This is the body of an 850 W servo motor; it holds the wound stator, joins the two end castings and sheds about 140 W to air at 40 °C. Measured from its front end, spigots of 126 mm enter 8 mm there and at the rear end, 197 mm back; a steel stack 126.2 mm across and 90 mm long starts at 77 mm and reacts 15 N m; four M6 bolts run through on a 140 mm circle, 30° either side of vertical; and a 4 mm dowel enters each end 67 mm below the axis. On top, 71 mm up, sits a sealed 60 mm square box centred at 47 mm, with M4 screws 50 mm apart, over the phase leads (11 mm right, seen from the rear, at 45 mm), a brake plug (12.5 mm left, at 35.5 mm) and an earth terminal; the body may be 160 mm wide, must clear M12 bolt heads 100 mm out on the diagonals, and is needed 3,000 times a year.

Nearly everything here runs lengthwise, so I extrude it in 6063-T6 and saw it to length. The profile carries ten 3 mm fins on each side and the four 7 mm bolt ways, with 3.5 mm of wall between each way and the stator seat. Round corners of 138 mm keep clear of the mounting bolts, where a square section would cover them.

The hole is extruded at 124 mm and bored to 126 mm from both ends: 10 mm deep at the front, and from the rear up to 77 mm. The 1 mm step that remains is the stop for the stack, and the rear spigot shares the stack's bore. Cones at both mouths lead the spigots' O-rings in.

The top stays flat for the box. Its screw holes are blind; two 12 mm openings pass the leads and the brake plug. The earth terminal gets a milled seat 0.3 mm deep, which can be masked when the frame is painted.

The part in build123d (millimetres):

```python
"""Frame. Z runs to the rear from its front end, which faces the load; Y points up.

Sizes that end in _AT, and the second figures of LEAD_SPOT, BRAKE_SPOT, EARTH_SPOT and FOOT_SPOTS,
count from the motor's mounting face, 13 mm ahead of that end.
"""

from math import cos, radians, sin, tan
from build123d import *

PITCH = {3: 0.5, 4: 0.7, 5: 0.8, 6: 1.0}
DRILL_POINT = 140
M4_LENGTH = 12
GASKET_SQUEEZED = 0.8
TOOTHED_WASHER = (8, 4.3, 0.5)  # DIN 6798 A: outside, bore, thickness
BODY, LAND, BARREL = 142, 86, 138
FIN, FIN_PITCH, FINS = 3, 8.25, 5               # five above and five below the middle of each side
TOP_GROOVE, TOP_GROOVES = 3.25, 2
TIE_CIRCLE, TIE_ANGLES, TIE_BORE = 140, (60, 120, 240, 300), 7
DOWEL = 4
DOWEL_DEPTH = 6
DOWEL_SPOT = (0, -67)
SPIGOT_D = 126
SPIGOT = 8
FLANGE_T = 10
FLANGE_LAND = 3
FRAME_AT, FRAME_L = FLANGE_T + FLANGE_LAND, 197
FRAME_BORE, FRAME_LEAD_IN = 124, (0.7, 2)       # as extruded; the cone that takes an O-ring in
LEAD_HOLE, LEAD_SPOT, BRAKE_SPOT = 12, (11, 58), (-12.5, 48.5)
EARTH_SPOT, EARTH_SEAT, EARTH_SINK, LUG_REACH = (-1, 47), 9.5, 0.3, 6.5     # the lug's seat is milled, and masked from the paint
STACK_AT = 90
BOX_AT = 60
FOOT_T = 5
FOOT_HOLES = 50


def polar(circle, angles):
    """Places at the given angles on a circle of that diameter."""
    return [(circle / 2 * cos(radians(a)), circle / 2 * sin(radians(a))) for a in angles]


def square(pitch):
    return [(i * pitch / 2, j * pitch / 2) for i, j in ((1, 1), (-1, 1), (-1, -1), (1, -1))]


def thread_depth(d, engaged):
    """How deep a blind hole is tapped for a screw that enters so far."""
    return round(engaged + 1.5 * PITCH[d] + 0.3, 1)


def drill_depth(d, tapped):
    return round(tapped + 2 * PITCH[d], 1)


def half_section(corners):
    """Half the section of a round piece, from corners (radius, z) or (radius, z, chamfer or fillet, size)."""
    with BuildSketch(Plane.XZ) as section:
        Polygon(*[corner[:2] for corner in corners], align=None)
        for r, z, *edge in corners:
            if edge:
                edge[0](section.vertices().sort_by_distance((r, z))[0], edge[1])
    return section.sketch


def blind_hole(d, depth, thread=0, tapped=0):
    """A drilled hole down from z = 0 with the drill's point, and its thread at the major diameter."""
    mouth = [(thread / 2, 0), (thread / 2, -tapped), (d / 2, -tapped)] if thread else [(d / 2, 0)]
    with BuildPart() as hole:
        revolve(half_section([(0, 0), *mouth, (d / 2, -depth), (0, -depth - d / 2 / tan(radians(DRILL_POINT / 2)))]))
    return hole.part


def tapped_hole(d, tapped):
    return blind_hole(d - PITCH[d], drill_depth(d, tapped), d, tapped)


def facing(z, way):
    """The plane at z whose normal is the way that a face looks; x and y stay the piece's when it looks along +Z."""
    return Plane(origin=(0, 0, z), x_dir=(way, 0, 0), z_dir=(0, 0, way))


def top_plane(y):
    """The plane on top of the body: its x runs across, its y toward the load."""
    return Plane(origin=(0, y, 0), x_dir=(1, 0, 0), z_dir=(0, 1, 0))


FOOT_TAP = thread_depth(4, M4_LENGTH - FOOT_T - GASKET_SQUEEZED - TOOTHED_WASHER[2])


def frame_section():
    """The extruded profile: finned sides, flat top and bottom with two grooves along each edge, four ways for the tie bolts."""
    with BuildSketch() as section:
        Circle(BARREL / 2)
        Rectangle(LAND, BODY)
        with Locations(*[(0, side * ((LAND - FIN) / 2 - k * FIN_PITCH)) for side in (1, -1) for k in range(FINS)]):
            Rectangle(BODY, FIN)
        with Locations(*[(i * (LAND / 2 - FIN - TOP_GROOVE / 2 - k * (FIN + TOP_GROOVE)), j * BODY / 2)
                         for i in (1, -1) for j in (1, -1) for k in range(TOP_GROOVES)]):
            Rectangle(TOP_GROOVE, 2 * FIN, mode=Mode.SUBTRACT)
        fillet(section.vertices().filter_by(lambda v: min(abs(v.X), abs(v.Y)) > LAND / 2 - 0.1 and max(abs(v.X), abs(v.Y)) < BARREL / 2), 2.5)
        fillet(section.vertices().filter_by(lambda v: min(abs(v.X), abs(v.Y)) < LAND / 2 - 0.1 or max(abs(v.X), abs(v.Y)) > BARREL / 2), 0.6)
        Circle(FRAME_BORE / 2, mode=Mode.SUBTRACT)
        with Locations(*polar(TIE_CIRCLE, TIE_ANGLES)):
            Circle(TIE_BORE / 2, mode=Mode.SUBTRACT)
    return section.sketch


FRAME_SEATS = ((0, SPIGOT + 2), (FRAME_L, STACK_AT - FRAME_AT))     # mouth and floor: for the flange; for stator and rear housing
FOOT_SPOTS = [(x, BOX_AT + y) for x, y in square(FOOT_HOLES)]

with BuildPart() as frame:
    extrude(frame_section(), amount=FRAME_L)
    for (mouth, floor), way in zip(FRAME_SEATS, (1, -1)):
        revolve(half_section([(0, mouth), (SPIGOT_D / 2 + FRAME_LEAD_IN[0], mouth), (SPIGOT_D / 2, mouth + way * FRAME_LEAD_IN[1]),
                              (SPIGOT_D / 2, floor), (0, floor)]), mode=Mode.SUBTRACT)
        with Locations(facing(mouth, -way)), Locations(DOWEL_SPOT):
            add(blind_hole(DOWEL, DOWEL_DEPTH + 1), mode=Mode.SUBTRACT)
    with Locations(top_plane(BODY / 2)):
        with Locations(*[(x, FRAME_AT - at) for x, at in FOOT_SPOTS]):
            add(tapped_hole(4, FOOT_TAP), mode=Mode.SUBTRACT)
        for d, (x, at) in ((LEAD_HOLE, LEAD_SPOT), (LEAD_HOLE, BRAKE_SPOT), (4, EARTH_SPOT)):
            with Locations((x, FRAME_AT - at)):
                Hole(d / 2, BODY / 4)
    with BuildSketch(top_plane(BODY / 2)), Locations((EARTH_SPOT[0], FRAME_AT - EARTH_SPOT[1] - LUG_REACH / 2)):
        SlotCenterToCenter(LUG_REACH, EARTH_SEAT, rotation=90)
    extrude(amount=-EARTH_SINK, mode=Mode.SUBTRACT)

result = frame.part
```
